A pool robot's lower body cover lies on the chassis deck and closes the room from which the pump sucks. Datum: deck level, middle plane, middle of the wheelbase; y runs rearward, sizes in mm.

- Filter canister, 173 x 74 at deck level, passes down through it from y -62 to 12.
- Deck screws: (±78, 25.5). Chassis towers, 20 across, pass at (±84, -118).
- The upper shell's two tongues, 2.2 x 12, pass through it into the chassis at (±50, -140).
- Seal on the motor tower's O-ring, 68 across, at (0, 84), 13 up; and on the cable plug's, 28 across, at (57, 84), 31.5 up.
- Carry the upper shell's tail screws at (±88, 103), 141 up, and foam floats at (±116, -18) and (±116, 7), from 56 up.
- Anchor an 8 mm cable, 11 up, at (-45, -86); it enters on the right at y -75, through a scoop that is screwed down at (-120, -45) and (-120, -103), 15 up.
- The shell's flat sides, 2.5 thick, meet it at a seam and are sucked inward by 2 to 5 kPa.
- Chlorinated water and sun; 20,000 a year.

The part joins many neighbours and must be tight, so I make it one injection moulding in ASA, which stands sun. The wall is 2.5 mm.

Two drafted collars squeeze the O-rings. The larger has a chamfered mouth, so the ring enters without being cut. A ledge beside the canister's opening lies on the rim of the chassis' well and closes that gap.

The shell's sides would bend inward and open the seam. Eleven ribs, 10 x 1.6 mm, therefore rise 6 mm above the seam, 0.23 mm behind the shell. Their sloped tips lead the shell on. There are six on the left and five on the right, where the cable's entry takes the sixth place.

The tail screws and floats stand on towers. These are hollow, to avoid thick sections that would sink. Three ribs under the cable form the lower half of its anchorage, between four screw bosses.

The part in CadQuery (millimetres):

```python
"""Tub. z = 0 is the pool's floor, 107 below the brief's deck level; x and y are the brief's."""

import math
import cadquery as cq

WALL = 2.5
DRAFT = 0.6
ROOT = 1.2
RIB_ROOT = 0.5
SEAM = 0.3  # gap between covers
CLOSE = 0.05  # and where the pump would draw water through it
PILOT, SMALL_PILOT = 3.1, 2.3
CLEAR = 4.4
BOSS, SMALL_BOSS = 8.5, 6.5
WELL_D = 8.5
CHASSIS_X = 99
CHEEK_X = 105.5
DECK_Z = 107
CHASSIS_IN = 95.2
WELL_Y = (-67.5, 17)
NOSE_SCREW, WAIST_SCREW, TAIL_SCREW = (84, -118), (78, 25.5), (88, 103)  # all driven from above
TAIL_SCREW_Z = 248
NOSE_TOWER_D = 20
TAIL_TOWER_D = 17
TOWER_BOSS = 13
TONGUE_AT, TONGUE = (50, -140), (2.2, 12)
SHOULDER_X = 128
SIDE_X = 137.5
SIDE_LEAN = 0.75
NOSE_SEAM_Z, TAIL_SEAM_Z, RIM_LINE = 117, 230, 4
SEAM_RIB_Y, SEAM_RIB, SEAM_RIB_LAP, SEAM_RIB_LEAD = (-114, -36, -4, 28, 60), (10, 1.6), 6, (3, 2)
BELLY = (
    [(-163.5, 117), (-163, 114), (-157, 107), (-75, 107), (-47, 108.5), (-10, 113), (25, 122), (57, 136), (85, 153), (106, 171), (121, 190), (130, 210), (134, 230)],
    [(-152, 117), (-151.5, 114), (-146, 107), (-75, 107), (-49, 108.5), (-15, 114), (17, 124), (46, 138), (70, 154), (89, 171), (103, 190), (111, 210), (114, 230)],
    [(-136, 117), (-135.5, 114), (-133, 110), (-75, 110), (-50, 112), (-17, 118), (14, 128), (42, 142), (65, 158), (82, 174), (94, 192), (101, 211), (104, 230)])
SCOOP = [(-2, [(-52, 104), (-62, 148), (-75, 176), (-86, 186), (-92, 177), (-97.3, 148), (-100, 104)]),
         (13, [(-55, 104), (-62, 138), (-72, 160), (-81, 167), (-89, 160), (-92, 138), (-94, 104)]),
         (27, [(-60, 104), (-62, 118), (-67, 130), (-73, 134), (-79, 130), (-83, 118), (-85, 104)])]
SCOOP_FRAME = 4
SCOOP_WALL = 2
SCOOP_EAR_Z, SCOOP_SCREWS = 122, [(-120, -45), (-120, -103)]
CABLE = 8
CABLE_Y = -75
CABLE_Z = 118
CLAMP_AT = (-45, -86)
CLAMP_SPAN = 20
CLAMP_PITCH = 10
CLAMP_BITE = 1.1
PUMP_Y = 84
FLOAT_X = 116
FLOAT_POST_D = 15
FLOAT_Z = (163, 217, 254)
FLOAT_POST_Y = (-18, 7)
FLOAT_POSTS = [(side * FLOAT_X, y) for side in (-1, 1) for y in FLOAT_POST_Y]
SOCKET_X = 57
COLLAR_D, COLLAR_Z, COLLAR_LEAD = (68.5, 26.1), (116.5, 136.5), 1  # of the tub, round the pump's tower and round the plug
RING_Z = (120, 138.5)
SIDES = (-1, 1)
PUMP_AT = (0, PUMP_Y)


def lean(height, angle=DRAFT):
    return height * math.tan(math.radians(angle))


def post(d, at, z0, z1, draft=DRAFT):
    """A round post or core pin, d across at its start, that narrows by the draft."""
    height, start, way = abs(z1 - z0), cq.Vector(*at, z0), cq.Vector(0, 0, math.copysign(1, z1 - z0))
    if not draft:
        return cq.Solid.makeCylinder(d / 2, height, start, way)
    return cq.Solid.makeCone(d / 2, d / 2 - lean(height, draft), height, start, way)


def block(x, y, z):
    return cq.Solid.makeBox(x[1] - x[0], y[1] - y[0], z[1] - z[0], cq.Vector(x[0], y[0], z[0]))


def group(solids):
    return cq.Workplane().newObject(solids)


def grown(points, by):
    """The open outline moved to its right by that much."""
    normals = [cq.Vector(b[1] - a[1], a[0] - b[0]).normalized() for a, b in zip(points, points[1:])]
    out = []
    for (x, y), n, m in zip(points, normals[:1] + normals, normals + normals[-1:]):
        shift = (n + m) * (by / (1 + n.dot(m)))
        out.append((x + shift.x, y + shift.y))
    return out


def flared(outline, start, end):
    """The outline drawn along z from start to end; it widens by the draft."""
    wide = outline.offset2D(lean(abs(end - start)), "intersection")[0]
    return cq.Solid.makeLoft([outline.translate(cq.Vector(0, 0, start)), wide.translate(cq.Vector(0, 0, end))])


def rectangle(size, at):
    return cq.Workplane(origin=(*at, 0)).rect(*size).val()


def mirrored(solids):
    return [*solids, *(s.mirror("YZ") for s in solids)]


def pair(at):
    return [(side * at[0], at[1]) for side in SIDES]


def inside_corners(part, before=None):
    """The edges in which two faces meet in a sharp inside corner; with the part before a feature, only those of that feature."""
    old = set() if before is None else {edge.hashCode() for edge in before.edges().vals()}
    solid, normals, corners = part.val(), {}, []
    for face in part.faces().vals():
        for edge in face.Edges():
            key = edge.hashCode()
            if key in old or not edge.Length():
                continue
            middle = edge.positionAt(0.5)
            normal = face.normalAt(middle).normalized()
            if key in normals and normal.cross(normals[key]).Length > 0.1:
                # off one face and behind the other there is material only at an inside corner
                if solid.isInside(middle + (normals[key] - normal).normalized() * 0.01):
                    corners.append(edge)
            normals[key] = normal
    return part.newObject(corners)


def round_root(edge):
    """Picks the foot of a boss or tower, but not that of a pilot hole."""
    return edge.IsClosed() and edge.Length() > math.pi * CLEAR


def side_x(z):
    return SIDE_X - lean(z - DECK_Z, SIDE_LEAN)


def hull(middle, shoulder, side):
    """One solid from its sections: crowned between the shoulders, with a band from each shoulder to the flat side."""
    crown = cq.Solid.makeLoft([shoulder.mirror("YZ"), middle, shoulder])
    band = cq.Solid.makeLoft([shoulder, side], True)
    inner = lambda face: face.BoundingBox().xlen < 0.1
    faces = [f for f in band.Faces() if not inner(f)]
    shell = cq.Shell.makeShell([f for f in crown.Faces() if not inner(f)] + mirrored(faces))
    return cq.Solid.makeSolid(shell).fix()


def section(points, x_at, straight, closing_z):
    """A closed outline: lines through the first points, a spline through the rest, and a return at closing_z."""
    spots = [cq.Vector(x_at(z), y, z) for y, z in points]
    ends = [cq.Vector(x_at(closing_z), p.y + way * lean(abs(closing_z - p.z), 1), closing_z) for p, way in ((spots[-1], 1), (spots[0], -1))]
    corners = [spots[-1], *ends, *spots[:straight + 1]]
    run = BELLY[1][straight:]
    steps = [0.0]
    for a, b in zip(run, run[1:]):
        steps.append(steps[-1] + math.dist(a, b))
    curve = cq.Edge.makeSpline(spots[straight:], parameters=steps)
    return cq.Wire.assembleEdges([curve, *(cq.Edge.makeLine(a, b) for a, b in zip(corners, corners[1:]))])


def belly(depth=0.0):
    """The lower body, that far inside; the inner sides flare for the core."""
    flare = lambda z: side_x(z) - depth * (1.75 - 1.15 * (z - DECK_Z) / (TAIL_SEAM_Z - DECK_Z))
    stations = (lambda z: 0, lambda z: SHOULDER_X - depth / 4, flare)
    return hull(*(section(grown(rows, -depth * share), x_at, 3, TAIL_SEAM_Z + 10 + depth) for rows, share, x_at in zip(BELLY, (1, 1, 0.6), stations)))


def under_seam():
    """All that lies under the seam between tub and shell."""
    arc = grown(BELLY[2][3:], -RIM_LINE)
    arc[0], arc[-1] = (arc[0][0], BELLY[2][3][1] + RIM_LINE), (arc[-1][0], TAIL_SEAM_Z)
    step = BELLY[2][2][0]
    return (
        cq.Workplane("YZ", origin=(-250, 0, 0))
        .spline(arc)
        .lineTo(250, TAIL_SEAM_Z)
        .lineTo(250, 0)
        .lineTo(-250, 0)
        .lineTo(-250, NOSE_SEAM_Z)
        .lineTo(step - 1.5, NOSE_SEAM_Z)
        .lineTo(step + 1.5, arc[0][1])
        .close()
        .extrude(500)
    )


def scoop_outline(x, points, grow):
    """An outline in (y, z): an arch through the points, grown by that much."""
    arch = grown(points, grow)
    arch[0], arch[-1] = (arch[0][0], points[0][1] - grow), (arch[-1][0], points[0][1] - grow)
    steps = [0, 2.6, 4.8, 6, 7.2, 9.4, 12]
    legs = [cq.Vector((b[0] - a[0]) / steps[1], (b[1] - a[1]) / steps[1]) for a, b in (arch[:2], arch[-2:])]
    return cq.Workplane("YZ", origin=(x, 0, 0)).spline(arch, tangents=legs, parameters=steps, scale=False).close()


def scoop_hollow(grow):
    depths = [SCOOP[0][0], SCOOP[1][0], SCOOP[2][0] + grow]
    return cq.Solid.makeLoft([scoop_outline(depth - SIDE_X, points, grow).val() for depth, (_, points) in zip(depths, SCOOP)])


def scoop_notch(grow):
    """Room for the scoop's outer edge; its front runs straight, for the shell's draft."""
    return scoop_outline(-SIDE_X - 50, SCOOP[0][1], SCOOP_FRAME + grow).extrude(56)


def tongue_slots():
    return (
        cq.Workplane(origin=(0, 0, DECK_Z - WALL - 0.5))
        .pushPoints(pair(TONGUE_AT))
        .rect(TONGUE[0] + 2 * SEAM, TONGUE[1] + 2 * SEAM)
        .extrude(2 * WALL + 1)
    )


def screw_tower(d, at, foot, top, depth=0.0):
    """A hollow tower with a boss for one of the shell's screws; with a depth, its hollow."""
    tower = post(d - 2 * depth, at, foot - depth, top - TOWER_BOSS - depth, 1)
    if depth:
        return tower
    return tower.fuse(post(BOSS + 0.3, at, top - TOWER_BOSS - 1, top)).cut(post(PILOT, at, top, top - TOWER_BOSS + 1)).clean()


def tub_opening(grow=0.0):
    """Where the canister passes into the chassis."""
    half, front, rear = CHASSIS_IN - 2 + grow, WELL_Y[0] + 2.7 - grow, WELL_Y[1] - 2.7 + grow
    top, foot = 135, DECK_Z - 5 - (WALL - grow)
    outline = cq.Sketch().rect(2 * half, rear - front).vertices().fillet(4 + grow)
    return (
        cq.Workplane(origin=(0, (front + rear) / 2, top))
        .placeSketch(outline)
        .extrude(top - foot, taper=DRAFT)
        .mirror("XY", (0, 0, top))
    )


LEDGE_Y = WELL_Y[1] + 0.8


def tub_ledge():
    """Cut off at the deck, it lies on the rim of the chassis' well and shuts the gap to it."""
    half, front = CHASSIS_IN + 1.8, WELL_Y[0] + 7.5
    corners = [(-half, front), (half, front), (half, LEDGE_Y), (-half, LEDGE_Y)]
    outline = cq.Wire.makePolygon([cq.Vector(x, y, 0) for x, y in corners], close=True)
    outline = outline.fillet2D(6, [v for v in outline.Vertices() if v.Y > LEDGE_Y - 1])
    return cq.Workplane(obj=flared(outline, DECK_Z - 2, 130))


def tub_wells(grow=0.0):
    """Collars for the O-rings on the pump's tower and on the plug, and the wells of the two waist screws."""
    less, r, (foot, lead) = WALL - grow, COLLAR_D[1] / 2 + grow, (COLLAR_Z[1], RING_Z[1] + 3 - grow / 3)
    plug_well = (
        cq.Workplane("XZ", origin=(SOCKET_X, PUMP_Y, 0))
        .polyline([(0, foot - less), (r - lean(lead - foot + less), foot - less), (r, lead), (r + 1.4, lead + 4), (r + 1.4 + lean(185 - lead - 4), 185), (0, 185)])
        .close()
        .revolve(360, (0, 0, 0), (0, 1, 0))
    )
    return [post(COLLAR_D[0] + 2 * grow, PUMP_AT, 205, COLLAR_Z[0] - less), plug_well.val(),
            *(post(WELL_D + 1 + 1.9 * grow, at, 135, DECK_Z + less) for at in pair(WAIST_SCREW))]


def tub_towers(depth=0.0):
    """Hollow towers for the two tail screws and the floats."""
    foot, top, _ = FLOAT_Z
    towers = [screw_tower(TAIL_TOWER_D, at, 165, TAIL_SCREW_Z, depth) for at in pair(TAIL_SCREW)]
    for at in FLOAT_POSTS:
        lower = post(FLOAT_POST_D + 5 - 1.8 * depth, at, DECK_Z - 2, foot - depth)
        upper = post(FLOAT_POST_D - 1.8 * depth, at, foot - 5, top - depth)
        towers.append(lower.fuse(upper).clean())
    return towers


def seam_rib(y, within):
    """It stands behind the shell's flat side and bears it against the suction."""
    upright = cq.Edge.makeLine(cq.Vector(0, y, DECK_Z), cq.Vector(0, y, 300))
    seam = max(v.Z for v in upright.intersect(under_seam().val()).Vertices())
    x, top, (high, wide) = side_x(seam) - WALL - SEAM, seam + SEAM_RIB_LAP, SEAM_RIB_LEAD
    lead_in = (
        cq.Workplane("XZ", origin=(0, y + WALL, 0))
        .polyline([(x - 2 * wide, top + high), (x + wide, top - 2 * high), (x + wide, top + high)])
        .close()
        .extrude(2 * WALL)
    )
    rib = flared(rectangle(SEAM_RIB, (x - SEAM_RIB[0] / 2, y)), top, seam - 15)
    return cq.Workplane(obj=rib).cut(lead_in).intersect(within).val()


CLAMP_SCREWS = [(CLAMP_AT[0] + i * CLAMP_PITCH, CLAMP_AT[1] + j * CLAMP_SPAN / 2) for i in SIDES for j in SIDES]


def make_tub():
    floor = DECK_Z + WALL
    mid_wall = belly(WALL / 2)
    tub = cq.Workplane(obj=belly()).intersect(under_seam())

    joined = tub.union(tub_opening(WALL).cut(mid_wall))
    tub = inside_corners(joined, tub).fillet(RIB_ROOT)

    joined = tub.union(tub_ledge().cut(mid_wall))
    tub = inside_corners(joined, tub).filter(lambda edge: edge.geomType() == "BSPLINE" and edge.Length() > 5).fillet(ROOT)
    tub = tub.cut(cq.Workplane(obj=block((-CHEEK_X, CHEEK_X), (WELL_Y[0] + 7, PUMP_Y), (DECK_Z - 5, DECK_Z))).cut(tub_opening(WALL)))

    joined = tub.union(group([*tub_wells(WALL), *(flared(rectangle((5, 3), (x, LEDGE_Y)), DECK_Z, 130) for x, _ in pair(WAIST_SCREW))]))
    waist = lambda edge: edge.Length() > 25 and abs(edge.positionAt(0.5).y - WAIST_SCREW[1]) < WELL_D and edge.positionAt(0.5).z < 130
    tub = inside_corners(joined, tub).filter(waist).fillet(RIB_ROOT)

    tub = tub.cut(belly(WALL))
    collars = lambda edge: edge.geomType() == "BSPLINE" and edge.positionAt(0.5).y > WAIST_SCREW[1] + 10 and abs(edge.positionAt(0.5).x) < CHASSIS_X
    creases = lambda edge: edge.Length() > 50 and (edge.positionAt(0.5).y < TONGUE_AT[1] or abs(edge.positionAt(0.5).x) > SHOULDER_X)
    tub = inside_corners(tub).filter(lambda edge: collars(edge) or creases(edge)).fillet(ROOT)

    tower_room = mid_wall.fuse(block((-99, 99), (0, 115), (TAIL_SEAM_Z, 300))).clean()
    tub = (
        tub.union(group([tower.intersect(tower_room).clean() for tower in tub_towers()]))
        .union(group([post(BOSS, at, DECK_Z, SCOOP_EAR_Z).intersect(mid_wall).clean() for at in SCOOP_SCREWS]))
        .union(group([post(SMALL_BOSS + 1.5, at, floor - 1, CABLE_Z) for at in CLAMP_SCREWS]))
    )
    tub = inside_corners(tub).filter(round_root).fillet(ROOT)

    clamp_ribs = (
        cq.Workplane(origin=(*CLAMP_AT, floor - 1))
        .rarray(CLAMP_PITCH, 1, 3, 1)
        .rect(2, CLAMP_SPAN)
        .extrude(CABLE_Z - CABLE / 2 + CLAMP_BITE - (floor - 1), taper=DRAFT)
    )
    tub = tub.union(clamp_ribs)

    hollowed = tub.cut(group(tub_towers(WALL)))
    tub = inside_corners(hollowed, tub).filter(round_root).fillet(ROOT)

    tub = (
        tub.cut(tub_opening())
        .cut(group(tub_wells()))
        .cut(post(COLLAR_D[0] - 2 * lean(205 - COLLAR_Z[0]) + 1.6 * COLLAR_LEAD, PUMP_AT, COLLAR_Z[0], COLLAR_Z[0] + 2 * COLLAR_LEAD, 39))
        .cut(scoop_hollow(SCOOP_WALL + 2 * CLOSE))
        .cut(scoop_notch(2 * CLOSE))
        .cut(tongue_slots())
        .cut(group([post(d, at, DECK_Z - 1, floor + 1, 0) for d, spot in ((NOSE_TOWER_D + 2 * SEAM, NOSE_SCREW), (CLEAR, WAIST_SCREW)) for at in pair(spot)]))
        .cut(group([post(NOSE_TOWER_D + 2 * (SEAM + ROOT), at, DECK_Z - SEAM, DECK_Z + ROOT + SEAM, 45) for at in pair(NOSE_SCREW)]))
        .cut(group([post(PILOT, at, SCOOP_EAR_Z, floor + 1) for at in SCOOP_SCREWS] + [post(SMALL_PILOT, at, CABLE_Z, floor + 0.3) for at in CLAMP_SCREWS]))
    )
    ribs = mirrored([seam_rib(y, mid_wall) for y in SEAM_RIB_Y]) + [seam_rib(CABLE_Y, mid_wall)]  # on the right the scoop stands there
    return tub.union(group(ribs))


result = make_tub()
```
